Background: a robot's door turns 95° on a flat arm. This toothed sector under the arm takes the drive. Bearings are degrees round the door's axis with the door shut; sizes in mm.

- It meshes with a steel pinion of 18 teeth, module 1.5, 20°, at bearing 90. Centres 148.5 apart, 0.3 backlash in all, ratio 10 to 1. The pinion is 8 wide, its top 0.5 under the arm.
- Arm: 5 thick. At radius 123 it has a 3.5 hole at 42, 3.5 by 5.5 slots at -5 and 89 that point at that hole, and M4 threads at -12, 24, 60 and 96.
- Its ends meet rubber stops, 10 wide, at radius 131, centred at -20.3 with the door shut and at 199.3 with it open.
- Room: 11 high under the arm, between radii 113 and 143.
- Peak tooth force 44 N. No grease, quiet, 15 to 35 °C.
- 2,000 a year.

Quiet running without grease against steel points to acetal, and at this volume a mould gives teeth, pegs and holes in one shot.

Ten to one means a 180-tooth pitch, a radius of 135 mm. The sector runs from -18° to 102°, so its ends just reach the stops, and at least 12° of teeth remain beyond the pinion at either end of travel. That makes 60 teeth. They are 8 mm wide and overlap the pinion by 7.5. At 44 N the root stress is about 44 / (7.5 × 1.5 × 0.46) = 8.5 MPa, low for acetal.

Moulded acetal shrinks and grows, so only the middle peg fixes the sector. The outer two slide in their slots. The pegs are 3.4 mm thick and 3 high. Screw holes of 4.8 mm let the part move about the M4 screws.

Behind the teeth I hollow it from below to a 2.5 mm rim and a 2.5 mm web, so that it cools evenly and stays true.

The model, in CadQuery:

```python
"""Door rack. The origin is on the door's axis, level with the rack's lower face; the arm's underside is at z = 8."""

import math
import cadquery as cq


def polar(r, bearing):
    """The point at that radius and bearing."""
    return r * math.sin(math.radians(bearing)), -r * math.cos(math.radians(bearing))


M4_COARSE = 4.8
CHAMFER = 0.5
MODULE = 1.5
RACK_TEETH = 180
BACKLASH = 0.3
FACE_W = 8
RACK_SPAN, RACK_BORE_R, RACK_WEB, RACK_SCREWS = (-18, 102), 116, 2.5, [polar(123, b) for b in (-12, 24, 60, 96)]
RACK_PEG = (3.5, 3)
RACK_PEGS = [polar(123, b) for b in (42, -5, 89)]
PEG_PLAY = 0.1


def add_teeth(outline, teeth, bearings):
    """Involute teeth of 20 degrees at those bearings, from the middle of the gap before to that behind."""
    pitch_r, step = MODULE * teeth / 2, 180 / teeth
    base_r, root_r, tip_r = pitch_r * math.cos(math.radians(20)), pitch_r - 1.25 * MODULE, pitch_r + MODULE

    def half_width(r):
        involute = [math.tan(a) - a for a in (math.radians(20), math.acos(base_r / r))]
        return math.degrees((math.pi * MODULE - BACKLASH) / 4 / pitch_r + involute[0] - involute[1])

    for b in bearings:
        outline = (
            outline.lineTo(*polar(root_r, b - half_width(root_r)))
            .threePointArc(polar(pitch_r, b - half_width(pitch_r)), polar(tip_r, b - half_width(tip_r)))
            .lineTo(*polar(tip_r, b + half_width(tip_r)))
            .threePointArc(polar(pitch_r, b + half_width(pitch_r)), polar(root_r, b + half_width(root_r)))
            .lineTo(*polar(root_r, b + step))
        )
    return outline


first, last = RACK_SPAN
root_r, middle = MODULE * (RACK_TEETH / 2 - 1.25), (first + last) / 2

outline = cq.Workplane("XY").moveTo(*polar(root_r, first))
outline = add_teeth(outline, RACK_TEETH, range(first + 1, last, 360 // RACK_TEETH))
rack = (
    outline.lineTo(*polar(RACK_BORE_R, last))
    .threePointArc(polar(RACK_BORE_R, middle), polar(RACK_BORE_R, first))
    .close()
    .extrude(FACE_W)
)

# The space under the web, drawn on the side away from the rack
recess = (
    cq.Workplane("XZ")
    .polyline([
        (-100, 0),
        (-(root_r - RACK_WEB), 0),
        (-(root_r - RACK_WEB - 0.2), FACE_W - RACK_WEB),
        (-100, FACE_W - RACK_WEB),
    ])
    .close()
    .revolve(360, (0, 0, 0), (0, 1, 0))
)
screws = cq.Workplane("XY").pushPoints(RACK_SCREWS).circle(M4_COARSE / 2).extrude(FACE_W)
pegs = (
    cq.Workplane("XY", origin=(0, 0, FACE_W))
    .pushPoints(RACK_PEGS)
    .circle((RACK_PEG[0] - PEG_PLAY) / 2)
    .extrude(RACK_PEG[1])
)

result = rack.cut(recess).cut(screws).union(pegs).faces(">Z").edges().chamfer(CHAMFER)
```
